For the light gripper I need the lever between a worm wheel and an exchangeable tool tip, 240 a year.

Pivot as datum, x toward the tip, y away from the gripped object. The wheel's hub lies between two side plates whose outer faces are 16 mm apart. A 5 mm hexagon pin comes out of it on both sides and drives the jaw. The plates reach 16 mm forward of the pivot and 6.8 mm beyond it in y; the wheel's teeth reach 8.8 mm. The jaw swings through 38 degrees.

The tool tip is 6 mm thick and 18 mm wide at its square root. The root lies at x = 38, the tip's back at y = -2, and it has an M5 thread 12 mm from the root. It must come off by hand and must not twist.

The wheel gives up to 5 N m, which makes 60 N on the tip at x = 84. Mud and rain are normal.

The pin can be driven only outside the side plates, so the jaw is an open frame that straddles them. It is 28 mm high with a 16.6 mm gap, which leaves two ears of 5.7 mm. Each has a broached hexagon, and an M3 set screw in one ear keeps the pin from sliding out. The gap runs to x = 19, clear of the plates. A 2.2 mm web across the back covers the wheel, 0.5 mm off its teeth, and keeps the worst of the mud away; it is open only from x = 7 to 13.

In front, the tool tip's root butts against a square end face, which stops it from twisting. A tang 6 mm thick and 20 mm wide lies behind the tip, with a 5.5 mm hole for a thumb screw. It takes the grip in bending: 60 N × 46 mm over 120 mm³ is 23 MPa.

I mill it from a block of 7075-T6, on four sides, to keep the thin ears strong and the arm's end light.

The model, in CadQuery:

```python
"""Small jaw. It turns with its worm wheel at the origin, and grips toward -y."""

import math
import cadquery as cq

JAW_L = 38
TIP_SCREW_X = 12
MINI_OUTER = 8
MINI_HEXAGON = 5
CLEAR = {2: 2.4, 2.5: 2.9, 3: 3.4, 4: 4.5, 5: 5.5, 6: 6.6}

HEX_FIT = 0.04
JAW_H = 28
PIN_SCREW_Z = 11.2  # a set screw in one ear of a lever holds the hex pin
TANG_T = 6
TIP_T = 6


def tang(root, inner):
    """The lug behind a tool tip, with the hole for its thumb screw."""
    return (
        cq.Workplane("XZ", origin=(root, inner, 0))
        .moveTo(-1, -10)
        .lineTo(TIP_SCREW_X, -10)
        .threePointArc((TIP_SCREW_X + 10, 0), (TIP_SCREW_X, 10))
        .lineTo(-1, 10)
        .close()
        .moveTo(TIP_SCREW_X, 0)
        .circle(CLEAR[5] / 2)
        .extrude(-TANG_T)
    )


JAW_INNER, JAW_WEB = -8, (9.3, 11.5)  # the web covers the worm wheel

gap, h = MINI_OUTER + 0.3, JAW_H / 2

# (x, y, corner radius)
profile = [
    (-6, -6, 6),
    (5, -6, 5),
    (12, -1, 5),
    (20, -1, 3.2),
    (26, JAW_INNER, 3),
    (JAW_L, JAW_INNER, 0),
    (JAW_L, 5, 0),
    (22, JAW_WEB[1], 6),
    (-6, JAW_WEB[1], 2),
]
jaw = (
    cq.Workplane("XY", origin=(0, 0, -h))
    .polyline([(x, y) for x, y, r in profile])
    .close()
    .extrude(JAW_H)
)
for x, y, r in profile:
    if r:
        jaw = jaw.edges(cq.selectors.NearestToPointSelector((x, y, 0))).fillet(r)

wheel_space = (
    cq.Workplane("XY", origin=(-12, -8, 0))
    .box(31, JAW_WEB[0] + 8, 2 * gap, centered=(False, False, True))
    .edges("|Y")
    .fillet(2.6)
)
web_window = (
    cq.Workplane("XY", origin=(7, JAW_WEB[0], 0))
    .box(6, JAW_WEB[1] - JAW_WEB[0], 2 * gap, centered=(False, False, True))
    .edges("|Y")
    .fillet(2.6)
)
hex_hole = (
    cq.Workplane("XY", origin=(0, 0, -h))
    .polygon(6, (MINI_HEXAGON + HEX_FIT) / math.cos(math.radians(30)))
    .extrude(JAW_H)
)
pin_screw_hole = (
    cq.Workplane("XZ", origin=(0, 0, PIN_SCREW_Z))
    .circle(3 / 2)
    .extrude(-JAW_WEB[1])
)

jaw = (
    jaw.cut(wheel_space)
    .cut(web_window)
    .union(tang(JAW_L, JAW_INNER + TIP_T))
    .cut(hex_hole)
    .cut(pin_screw_hole)
)

result = jaw
```
